The frame of our patrol robot is black on both sides, and I want a small white mark on the right so that staff can tell the sides apart at a glance. It goes on a flat black pad, 44 mm wide and 52 high, that stands upright on the frame rail. The upper edge of its face is rounded to 3 mm, the lower one to 2 mm. Take the pad's centre as datum. Two screws hold the pad, at 8 mm above and 8 mm below the centre. Their heads are 5.5 mm across and stand 2.4 mm proud. The mark must leave both free for a screwdriver, and should keep clothing and straps from catching on them. It carries no load, but lives outdoors in rain and sun. Keep it within the pad's outline and no more than 5 mm proud. We need 40 a year.

The two proud heads decide the shape. The mark becomes a frame round them: a U with a pointed foot, 30 mm wide and 40 high, open at the top. It is 3 mm thick, so it stands 0.6 mm above the heads and straps slide over them. The opening is 17 mm wide, which leaves 5.75 mm beside each head, and a screwdriver reaches both with the mark in place.

The arms are 6.5 mm wide, enough to read as white on black. The back is flat for bonding, so the pad needs no further holes. At 40 a year no tool pays, and laser-sintered PA12 is a natural white. Left bare it won't stay so: sun yellows it, and its porous skin takes up dirt. So it gets a coat of UV-resistant white paint on all but its back, and is then bonded with a thick epoxy. The point ends 24 mm below the centre, where the pad's face is still flat. Carried on to the pad's lower edge at 26 mm, its last 2 mm would stand off the rounding, by up to 2 mm at the tip, and a strap could catch behind it from below. The outer corners above the point are rounded to 2 mm.

The model, in build123d:

```python
"""Flank ring."""

import math
from build123d import *

def outline(points, plane=Plane.XY):
    """A face through points (u, v), or (u, v, radius) where a corner is rounded."""
    corners = []
    for k, spot in enumerate(points):
        here, before, after = (Vector(*p[:2]) for p in (spot, points[k - 1], points[(k + 1) % len(points)]))
        if len(spot) == 2:
            corners.append([here])
            continue
        a, b = (before - here).normalized(), (after - here).normalized()
        half = math.acos(a.dot(b)) / 2
        leg, rise = spot[2] / math.tan(half), spot[2] / math.sin(half) - spot[2]
        corners.append([here + a * leg, here + (a + b).normalized() * rise, here + b * leg])
    edges = []
    for corner, following in zip(corners, corners[1:] + corners[:1]):
        if len(corner) == 3:
            edges.append(Edge.make_three_point_arc(*corner))
        if (following[0] - corner[-1]).length > 1e-6:
            edges.append(Edge.make_line(corner[-1], following[0]))
    face = Face(Wire(edges))
    return plane * (face if face.normal_at().Z > 0 else -face)


def both_sides(half):
    """An outline from its half at positive u."""
    return [*half, *[(-u, *rest) for u, *rest in reversed(half) if u]]


with BuildPart() as ring:
    # The point ends where the pad's face is still flat; all but the back is painted white
    extrude(outline(both_sides([(0, -24), (15, -15, 2), (15, 16), (8.5, 16), (8.5, -11, 2), (0, -17.5)])), 3)

result = ring.part
```
